This piece holds a small stepper motor whose lead screw shifts a dispenser's head sideways. The motor lies behind it, 35 mm square, with its axis 20 mm above a flat bed, a 22 mm boss 2 mm high, and four M3 threads 4.5 mm deep on a 26 mm square. The bed offers two M3 threads 24 mm apart, 11 mm in front of the motor's face. The screw pushes or pulls with up to 100 N along its axis, and its travelling nut comes within 12 mm of the motor's face at axis height. The place is dry and covered; 300 a year.

An angle is all that is needed: one flange for the motor, one for the bed. Laser-cut steel DC01, 2 mm thick, with a single bend and zinc plating does it, and the thin upright stays well clear of the nut.

Both flanges are 36 mm wide, just over the motor. The upright is 38 mm tall, with a 22.5 mm hole for the boss. An M3 × 6 screw through 2 mm of sheet reaches 4 mm into the motor's 4.5 mm threads.

The bend's inside radius is 2 mm, so the upright is flat from 4 mm above the bed. The lower motor screws' heads begin at 4.3 mm and just clear it. Their holes begin at 5.3 mm, only 1.3 mm from the bend, where 2 mm sheet wants about 4 mm; cut beforehand, they would be pulled oval. So these two are left out of the laser cutting and drilled 3.4 mm after bending, before the zinc.

The highest stress is in the foot, across its screw holes. There 100 N × 19 mm acts on 29.2 mm of width: 1,900 / 19.5 = 97 MPa, below the yield of this mild steel.

CAD program (build123d, mm):

```python
"""Motor bracket."""

from build123d import *

Y = Vector(0, 1, 0)
Z = Vector(0, 0, 1)
CUT = Mode.SUBTRACT
CLEAR = {2: 2.4, 3: 3.4, 4: 4.5, 5: 5.5}
SHEET = 2
BLOCK_H = 13
FLAG_T = 1
STACK = BLOCK_H + FLAG_T
SHIFT_H = 6
NEMA17, NEMA14 = ([(u * s, v * s) for u in (-1, 1) for v in (-1, 1)] for s in (15.5, 13))
MOTOR_FOOT = [(-12, 11), (12, 11)]


def outline(points):
    """A face through (x, y) or (x, y, corner radius)."""
    with BuildSketch() as sketch:
        Polygon(*[p[:2] for p in points], align=None)
        for x, y, radius in (p for p in points if len(p) == 3 and p[2]):
            fillet(sketch.vertices().sort_by_distance((x, y, 0))[0], radius)
    return sketch.sketch


def slab(points, start, end, plane=Plane.XY, taper=0, mode=Mode.ADD):
    """An outline drawn at start and extruded to end, along the plane's normal."""
    face = (plane.offset(start) * (outline(points) if isinstance(points, list) else points)).face()
    way = plane.z_dir * (end - start)
    face = face if face.normal_at().dot(way) > 0 else -face
    add(extrude(face, way.length, taper=taper, mode=Mode.PRIVATE), mode=mode)


def rods(places, way, d, length, mode=Mode.ADD):
    add([Solid.make_cylinder(d / 2, length, Plane(origin=p, z_dir=way)) for p in places], mode=mode)


def holes(places, way, d, depth):
    rods(places, way, d, depth, CUT)


def folded(path, t, start, end, plane):
    """Sheet that lies left of a path; a corner is bent at an inside radius of t, or of its third number."""
    ways = [(Vector(b[:2]) - Vector(a[:2])).normalized() for a, b in zip(path, path[1:])]
    near, far = [], []
    for point, a, b in zip(path, ways[:1] + ways, ways + ways[-1:]):
        r, turn = (*point, t)[2], a.cross(b).Z
        across = Vector(point[:2]) + Z.cross(a + b) * t / (1 + a.dot(b))
        near.append((*point[:2], r + t * (turn > 0) if turn else 0))
        far.append((across.X, across.Y, r + t * (turn < 0) if turn else 0))
    slab(near + far[::-1], start, end, plane)


axis = STACK + SHIFT_H
with BuildPart() as part:
    folded([(0, axis + 18), (0, 0), (16, 0)], SHEET, -18, 18, Plane.YZ)
    holes([(0, 0, axis)], Y, 22.5, SHEET)
    holes([(u, 0, axis + v) for u, v in NEMA14], Y, CLEAR[3], SHEET)
    holes(MOTOR_FOOT, Z, CLEAR[3], SHEET)

result = part.part
```
